Driven gear of the tilting spray lance on a cleaning drone. A servo turns it back and forth through a third of a turn, all day, in spray.

- Pinion: module 1, 20 teeth, 20 degrees, hardened stainless, 7 mm wide; its axis lies 30 mm from the lance's.
- Servo: 4.5 N m peak and 1.5 N m lasting at the pinion.
- Shaft: a 7.97 mm square, 5.7 mm long, with a shoulder behind it. An M4 screw with a 12 mm washer clamps this part on the shaft's end.
- A fixed plate lies 22 mm below the lance's axis.
- No lubrication can be relied on.
- Low weight counts.
- 150 a year.

The 30 mm centre distance and the 20-tooth pinion call for 40 teeth, a 2 : 1 reduction. The tips reach 21 mm, 1 mm clear of the plate.

At peak the teeth carry 4.5 N m / 10 mm = 450 N. With a 6 mm face that bends them at about 450 / (6 x 1 x 0.39) = 192 MPa. That leaves little margin in 6061; 7075-T6 yields at around 500 MPa and still weighs a third of steel. Hard anodising slows the wear of the dry flanks but doesn't end it: at the lasting 1.5 N m the steel pinion presses on them with about 470 MPa, as much as strong bronze gears bear with oil. The wheel is therefore a wearing part, to be inspected regularly and changed once bare metal shows on its teeth. The teeth are thinned slightly for backlash.

The face is 6 mm wide, inside the pinion's 7, and 0.3 mm longer than the shaft's square, so the washer presses on the wheel. The 8 mm square hole takes the torque without relying on the screw. The blank is turned, then broached, then hobbed on that bore, so the teeth run true to their seat. All sizes hold after anodising: a 0.05 mm layer grows by half its thickness on each face, so the hole is broached to 8.05 mm to end at 8 and still pass over the shaft's 7.97. A plain disc needs no hub or windows at this size.

The model, in CadQuery:

```python
"""Tilt wheel."""

import math
import cadquery as cq

HUB_SQUARE = 8
GEAR_MODULE = 1
WHEEL_TEETH = 40
WHEEL_W = 6
BACKLASH = 0.08


def turned(x, y, angle):
    c, s = math.cos(math.radians(angle)), math.sin(math.radians(angle))
    return (x * c - y * s, x * s + y * c)


def gear_outline(teeth):
    """Involute teeth of 20 degrees, the first on the x axis."""
    pitch, pressure = GEAR_MODULE * teeth / 2, math.radians(20)
    base, root, tip = pitch * math.cos(pressure), pitch - 1.25 * GEAR_MODULE, pitch + GEAR_MODULE

    def half_angle(r):
        roll = math.acos(min(1, base / r))
        return math.degrees((math.pi * GEAR_MODULE / 2 - BACKLASH) / (2 * pitch) + math.tan(pressure) - pressure - math.tan(roll) + roll)

    outline = cq.Workplane("XY").moveTo(*turned(root, 0, half_angle(root) - 360 / teeth))
    for k in range(teeth):
        rising, falling = ([turned(r, 0, 360 * k / teeth + side * half_angle(r)) for r in (root, pitch, tip)] for side in (-1, 1))
        outline = (
            outline.lineTo(*rising[0])
            .threePointArc(rising[1], rising[2])
            .lineTo(*falling[2])
            .threePointArc(falling[1], falling[0])
        )
    return outline.close()


def make_tilt_wheel():
    hub = cq.Workplane("XY").rect(HUB_SQUARE, HUB_SQUARE).extrude(WHEEL_W)
    return gear_outline(WHEEL_TEETH).extrude(WHEEL_W).cut(hub)


result = make_tilt_wheel()
```
